Two of the five thrusters on our underwater vehicle need a left-handed propeller, so four a year. Turning anticlockwise, seen from the motor, it must push its shaft towards the free end. It also runs in reverse, where it should work much the same.

It turns in a round duct of 72 mm bore. The shaft is 4 mm with a flat, 3.5 across, and stands 24.5 mm out of the motor's bell. Its M4 thread begins 16 mm above the bell, and the lock nut is 5 high.

We want 18 N at about 3,400 rpm in fresh water. The motor's peak torque is 0.14 N m.

At 18 N through this disc the water leaves at about √(18 / (1000 x 0.0035)) = 2.3 m/s. A pitch of 45 mm at 3,400 rpm gives 2.55 m/s, which leaves some slip.

Three blades reach 69 mm, 1.5 short of the duct. Their sections are the same on both faces and both edges, so reverse works like ahead. Each blade takes 6 N; near the hub, about 15 wide and 2.7 thick, that is roughly 10 MPa.

The twisted blades overhang everywhere. Sintering them from nylon powder needs no support, and PA12 is tough at thin edges, here 0.9.

The hub is 17 in diameter and 18 long. That covers the start of the thread and leaves 6.5 mm for the nut. Its D-shaped bore has 0.2 of play and a cone at the entry, and the flat carries the torque.

The model, in FreeCAD:

```python
"""Left propeller."""

import math
import FreeCAD as App
import Part
from FreeCAD import Vector

LEAD_IN = 0.5
SHAFT_D = 4
SHAFT_FLAT = 3.5
PROP_D, PROP_PITCH, PROP_HUB_D, PROP_HUB_H, BLADES, BLADE_EDGE = 69, 45, 17, 18, 3, 0.9  # 1.5 of tip clearance
BLADE = ((6, 13, 2.8), (14, 18, 2.4), (22, 23, 2.0), (30, 23, 1.7), (36, 17, 1.5))  # radius, chord, thickness
hand = -1

sections = []
for radius, chord, thickness in BLADE:
    angle = hand * math.degrees(math.atan2(PROP_PITCH, 2 * math.pi * radius))
    place = App.Placement(Vector(radius, 0, PROP_HUB_H / 2 - 1), App.Rotation(Vector(1, 0, 0), angle))
    edges = []
    for k in (1, -1):
        start, middle, end, corner = [
            place.multVec(Vector(0, y, z))
            for y, z in (
                (k * chord / 2, k * BLADE_EDGE / 2),
                (0, k * thickness / 2),
                (-k * chord / 2, k * BLADE_EDGE / 2),
                (-k * chord / 2, -k * BLADE_EDGE / 2),
            )
        ]
        edges.append(Part.Arc(start, middle, end).toShape())
        edges.append(Part.LineSegment(end, corner).toShape())
    sections.append(Part.Wire(edges))
blade = Part.makeLoft(sections, True, False, False, 8)
blade = blade.common(Part.makeCylinder(PROP_D / 2, PROP_HUB_H))

prop = Part.makeCylinder(PROP_HUB_D / 2, PROP_HUB_H)
top = [e for e in prop.Edges if isinstance(e.Curve, Part.Circle) and e.CenterOfMass.z > PROP_HUB_H / 2]
prop = prop.makeFillet(3, top)
blades = [blade.rotated(Vector(0, 0, 0), Vector(0, 0, 1), 60 + i * 360 / BLADES) for i in range(BLADES)]
prop = prop.multiFuse(blades).removeSplitter()

# 0.2 of play on the shaft
bore = Part.makeCylinder(SHAFT_D / 2 + 0.1, PROP_HUB_H)
flat = Part.makeBox(SHAFT_D, SHAFT_D, PROP_HUB_H, Vector(SHAFT_FLAT - SHAFT_D / 2 + 0.1, -SHAFT_D / 2, 0))
prop = prop.cut(bore.cut(flat))
prop = prop.cut(Part.makeCone(SHAFT_D / 2 + 0.1 + LEAD_IN, SHAFT_D / 2 - LEAD_IN, 2 * LEAD_IN + 0.1))

result = prop
Part.show(result)
```
